This is the fixed half of a vacuum pump's gas ballast valve. It lets up to about 1.3 m³/h of room air into the pumping chamber when a knob is opened. At any knob setting it must also refill the stopped 0.26 L chamber in about 15 s.

Heights are from the pump's upward-facing pad.
- **Below:** an M16 × 1.5 hole with its floor at −13.5 mm. A 16 × 2 O-ring lies in a recess 21 mm wide and 1.5 mm deep. On the floor lies a 2 mm rubber check disc, its flats 4.5 mm from the axis. It needs 1 mm of lift and shuts upwards against this part.
- **Above:** the knob has an M24 × 1 thread from +24.5 mm, a 25.5 mm skirt bore from +15 mm, a 2 mm air vent through its side at +33 mm and a flat roof at +34.5 mm when shut. Its 2 mm cross pin sits 11 mm off the axis at +22 mm. It stops after 1.5 turns and holds its setting.

Yearly need: 3,000.

Turned from 6061 bar, which needs no die at 3,000 a year.

- **Check seat:** a 7 mm nose ends 10.5 mm below the pad, so the disc lifts 13.5 − 2 − 10.5 = 1 mm. The disc's flats reach 1 mm past the nose.
- **Collar:** 25 mm, which covers the 21 mm O-ring recess.
- **Metering:** a 1.5 mm hole opens in a 6 mm pip on top. The knob's roof stops on the pip and squeezes a 2 mm O-ring round it to 1.5 mm. Open, the hole passes about 1.77 mm² × 0.2 L/s per mm² = 0.35 L/s.
- **Bleed:** 0.5 mm, joining the 3.5 mm bore below the metering hole, so the knob can't shut it. It starts at about 0.04 L/s, or 7 s for 0.26 L, and slows as the chamber fills. It is drilled from the floor of a 4 mm hole that also takes a pin spanner.
- **Knob travel:** a groove from 20.5 to 24.5 mm gives the pin 1.5 mm of rise, which is 1.5 turns. An O-ring in a second groove rubs in the skirt and holds the setting.

CAD program (build123d, mm):

```python
"""Ballast body."""

from build123d import *

GROOVE_DEEP = 1.5
BALLAST_THREAD = (16, 1.5)
BALLAST_D, BALLAST_L, BALLAST_NOSE, BALLAST_TOP, PIP_D, METER_D = 25, 9, 1.5, 34.5, 6, 1.5
KNOB_THREAD = (24, 1)
KNOB_LIFT = 1.5
KNOB_Z = 15
FRICTION_Z = 18.2
KNOB_PIN = (11, 7)
KNOB_PIN_D = 2
BLEED_Z, BLEED_D, SPANNER_HOLE, SPANNER_DEEP = 7, 0.5, 4, 8  # a hole for a pin spanner; the bleed in its floor vents the stopped pump
UP, DOWN = (Align.CENTER, Align.CENTER, Align.MIN), (Align.CENTER, Align.CENTER, Align.MAX)


def front(y):
    """Upright plane at y that faces -Y: sketches are in (x, z)."""
    return Plane.XZ.offset(-y)


def level(z):
    return Plane.XY.offset(z)


def holes(plane, places, d, depth):
    """Holes into the plane; a negative depth goes along its normal."""
    with Locations(plane), Locations(*places):
        Cylinder(d / 2, abs(depth), align=DOWN if depth > 0 else UP, mode=Mode.SUBTRACT)


def turned(*profile):
    """A solid of revolution about z through the points (r, z)."""
    with BuildPart() as part:
        with BuildSketch(Plane.XZ):
            Polygon(*profile, align=None)
        revolve(axis=Axis.Z)
    return part.part


KNOB_GROOVE = (KNOB_Z + KNOB_PIN[1] - KNOB_PIN_D / 2 - 0.5, KNOB_Z + KNOB_PIN[1] + KNOB_PIN_D / 2 + KNOB_LIFT)
KNOB_GROOVE_R = KNOB_PIN[0] - KNOB_PIN_D / 2 - 0.4

r, big, thread, end = BALLAST_THREAD[0] / 2, BALLAST_D / 2, KNOB_THREAD[0] / 2, -BALLAST_L - BALLAST_NOSE
low, high = KNOB_GROOVE
with BuildPart() as body:
    add(turned((0, end), (3.5, end), (3.5, -BALLAST_L), (r - 1, -BALLAST_L), (r, 1 - BALLAST_L), (r, -2.5), (r - 1.1, -2.5), (r - 1.1, 0), (big, 0),
               (big, FRICTION_Z - 1.35), (11, FRICTION_Z - 1.35), (11, FRICTION_Z + 1.35), (big, FRICTION_Z + 1.35), (big, low), (KNOB_GROOVE_R, low), (KNOB_GROOVE_R, high), (thread, high),
               (thread, BALLAST_TOP - 4), (thread - 2.5, BALLAST_TOP - GROOVE_DEEP), (PIP_D / 2, BALLAST_TOP - GROOVE_DEEP), (PIP_D / 2, BALLAST_TOP), (0, BALLAST_TOP)))
    holes(level(end), [(0, 0)], 3.5, end + 6 - BALLAST_TOP)
    holes(level(BALLAST_TOP), [(0, 0)], METER_D, 7)
    holes(front(big), [(0, BLEED_Z)], SPANNER_HOLE, -SPANNER_DEEP)
    with Locations(Plane((0, big - SPANNER_DEEP, BLEED_Z), z_dir=(0, 1, 0))):  # the bleed starts in the drill's point
        CounterSinkHole(BLEED_D / 2, SPANNER_HOLE / 2, big - SPANNER_DEEP, 118)

result = body.part
```
